A splash tray travels with the table of a spark-erosion machine. On its column side a fixed arm reaches in over the tray, and a second arm comes down from above. Spray must be caught between the two.

Heights are from the tray's floor:

- The lower arm's top is at 113 mm. It passes beneath the screen over the whole travel.
- The upper arm comes down to 207 mm.
- The tray's two end cheeks stand 859 mm apart inside. Each has an upright edge on the column side, 202 mm high, and is 27 mm wide at its top.
- Caught water must fall back into the tray.
- Loads: spray, and now and then a hand.
- Emulsion wets it all day. 60 a year.

The two arms leave a band of 94 mm, and the screen has to keep clear of both. I set it from 127 to 202 mm, which leaves 14 mm over the lower arm and 5 mm under the upper one.

It is one strip of 1.52 mm DC01 steel with two folds. The top flange runs 27 mm inward, as wide as the cheeks' tops. The upright face is 68 mm high. The bottom lip slopes 12 mm inward and 7 mm down, so water drips inside the tray. Flange and lip also stiffen a strip that spans 859 mm without support.

Its ends butt against the cheeks and are welded there, and the whole tray is powder coated afterwards. The gap below stays open, because the arm needs it.

The model, in CadQuery:

```python
"""Tray screen.

z = 0 is its top, 202 mm above the tray's floor; x runs inward from the cheeks' upright edges.
"""

import math

import cadquery as cq

SHEET = 1.52  # 16 gauge, bent at a radius of one thickness

TRAY_HALF = 431
EAR_TOP = 27
SCREEN_H = 68
LIP_X, LIP_Z = 12, 7
LIP = math.hypot(LIP_X, LIP_Z)

result = (
    cq.Workplane("XZ")
    .polyline(
        [
            (EAR_TOP, 0),
            (0, 0),
            (0, -SCREEN_H),
            (LIP_X, -SCREEN_H - LIP_Z),
            (LIP_X + SHEET * LIP_Z / LIP, -SCREEN_H - LIP_Z + SHEET * LIP_X / LIP),
            (SHEET, -SCREEN_H + SHEET * LIP_X / (LIP + LIP_Z)),
            (SHEET, -SHEET),
            (EAR_TOP, -SHEET),
        ]
    )
    .close()
    .extrude(TRAY_HALF - SHEET, both=True)
    # inside of the bends
    .edges("|Y")
    .filter(lambda e: abs(e.Center().x - SHEET) < 1e-3)
    .fillet(SHEET)
    # outside of the bends
    .edges("|Y and <X")
    .fillet(2 * SHEET)
)
```
